Between two nylon mouldings of a small servo sits a case section that must also draw about 2.3 W out of the motor, in air up to 55 °C. From the middle of the body, the outline is 40.5 x 20.2 mm and the seams are 15.1 mm apart. The motor is a 17 mm can standing upright at x = 9.95, running through both seams, and four 2 mm screws pass at x = ±17.95, y = ±7.8. Each moulding enters with a lip 0.9 mm high, set 0.65 mm in from the outer faces along the straight sides; a circuit board 18.8 mm wide and 1.0 thick lies on the lower lip. A lead grommet 5.8 mm wide rises 0.6 mm above the lower seam in the end wall at -x. The yearly need is 100,000.

Heat decides the material: aluminium, close round the can over as much of its length as the seams allow. The section is constant along the motor, so I extrude it, saw it and machine only the ends and the bore.

The cradle is extruded at 16.7 mm and bored to 17.1, a slip fit with room for heat-sink paste. After the rebates it surrounds nearly 12 mm of the can's length. The four screw channels, 2.6 mm across, open into the two large hollows, so the die needs no thin cores standing alone. The outer walls round the board's hollow are 1.3 mm.

The upper rebate is 1.0 mm deep for its lip. The lower is 2.05 mm, for lip and board with 0.15 to spare. Both stop at the corner posts, which stay full height and take the clamping force of the screws. A shallow notch in the end wall closes over the grommet. The piece is anodised red.

The model, in OpenSCAD:

```openscad
// Middle case, upright as in the servo. X and Y start in the middle of the body; Z starts at the servo's base, 5.4 mm below the lower seam.

$fn = 96;
eps = 0.01;

LENGTH = 40.5;
WIDTH = 20.2;
CORNER_R = 0.6;
CASE_Z = 5.4;
DECK_Z = 20.5;
// case screws and their corner posts, from the outer faces
SCREW_INSET = 2.3;
POST = 4.2;
SCREW_X = LENGTH / 2 - SCREW_INSET;
SCREW_Y = WIDTH / 2 - SCREW_INSET;
RIM = 0.5;
REBATE_R = 1.6;
LEAD_IN = 0.3;
// gears: [module, teeth]
MOTOR_PINION = [0.3, 10];
FIRST_WHEEL = [0.3, 50];
THIRD_PINION = [0.5, 10];
OUTPUT_WHEEL = [0.5, 34];

function centres(pinion, wheel) = pinion[0] * (pinion[1] + wheel[1]) / 2;

OUTPUT_X = 10.2 - LENGTH / 2;
MIDDLE_X = OUTPUT_X + centres(THIRD_PINION, OUTPUT_WHEEL);
MOTOR_X = MIDDLE_X + centres(MOTOR_PINION, FIRST_WHEEL);
CASE_WALL = 1.3;
CRADLE_WALL = 1.1;
CRADLE_MOUTH = 9.0;
CHANNEL_D = 2.6;
CRADLE_D = 17.1;    // bored to a slip fit on the motor's can, whose heat it takes
CRADLE_RAW = 16.7;  // as extruded
TOP_REBATE = 1.0;
BOARD_REBATE = 2.05;
LEAD_Z = 4.5;
NOTCH_W = 5.8;
NOTCH_H = 3.0;

module rounded_square(size, r) {
    offset(r = r)
        square([size[0] - 2 * r, size[1] - 2 * r], center = true);
}

// Rounds the outer corners only.
module round_corners(r) {
    offset(r = r) offset(delta = -r) children();
}

module posts() {
    for (sx = [-1, 1], sy = [-1, 1])
        translate([sx * LENGTH / 2, sy * WIDTH / 2])
            rounded_square([2 * POST, 2 * POST], POST - SCREW_INSET);
}

// The body's section.
module outline() {
    rounded_square([LENGTH, WIDTH], CORNER_R);
}

// The inside of a case piece, between its walls and its four corner posts.
module room(wall, radius) {
    round_corners(radius)
        difference() {
            square([LENGTH - 2 * wall, WIDTH - 2 * wall], center = true);
            posts();
        }
}

// The space beside the cradle; only its corners along the long walls are rounded.
module gear_room() {
    intersection() {
        square([LENGTH - 2 * CASE_WALL, WIDTH], center = true);
        round_corners(0.4)
            difference() {
                square([LENGTH, WIDTH - 2 * CASE_WALL], center = true);
                translate([MOTOR_X, 0]) circle(d = CRADLE_D + 2 * CRADLE_WALL);
                posts();
                translate([MOTOR_X, -WIDTH / 2]) square([LENGTH, WIDTH]);
            }
    }
}

// The extruded section: a tube with the motor's cradle and four open screw channels.
module case_section() {
    difference() {
        outline();
        gear_room();
        translate([MOTOR_X, 0]) circle(d = CRADLE_RAW);
        translate([LENGTH / 2 - CASE_WALL - 3.5, -CRADLE_MOUTH / 2])
            square([3.5, CRADLE_MOUTH]);
        translate([SCREW_X + 0.1, 0])
            square([1.8, 2 * SCREW_Y], center = true);
        for (sx = [-1, 1], sy = [-1, 1])
            translate([sx * SCREW_X, sy * SCREW_Y]) {
                circle(d = CHANNEL_D);
                if (sx < 0)
                    rotate(-45 * sy) translate([0, -0.7]) square([3, 1.4]);
            }
    }
}

difference() {
    translate([0, 0, CASE_Z])
        linear_extrude(DECK_Z - CASE_Z) case_section();

    // a rebate at each end, between the posts that the screws clamp; the deeper one also takes the board
    translate([0, 0, DECK_Z - TOP_REBATE])
        linear_extrude(TOP_REBATE + eps) room(RIM, REBATE_R);
    translate([0, 0, CASE_Z - eps])
        linear_extrude(BOARD_REBATE + eps) room(RIM, REBATE_R);

    // the cradle's bore and its lead-in
    translate([MOTOR_X, 0, CASE_Z - eps])
        cylinder(d = CRADLE_D, h = DECK_Z - CASE_Z + 2 * eps);
    translate([MOTOR_X, 0, DECK_Z - TOP_REBATE - LEAD_IN - eps])
        cylinder(r1 = CRADLE_D / 2 - eps, r2 = CRADLE_D / 2 + LEAD_IN + eps, h = LEAD_IN + 2 * eps);

    // top of the grommet's notch
    translate([-LENGTH / 2, 0, LEAD_Z])
        cube([2 * CASE_WALL, NOTCH_W, NOTCH_H], center = true);
}
```
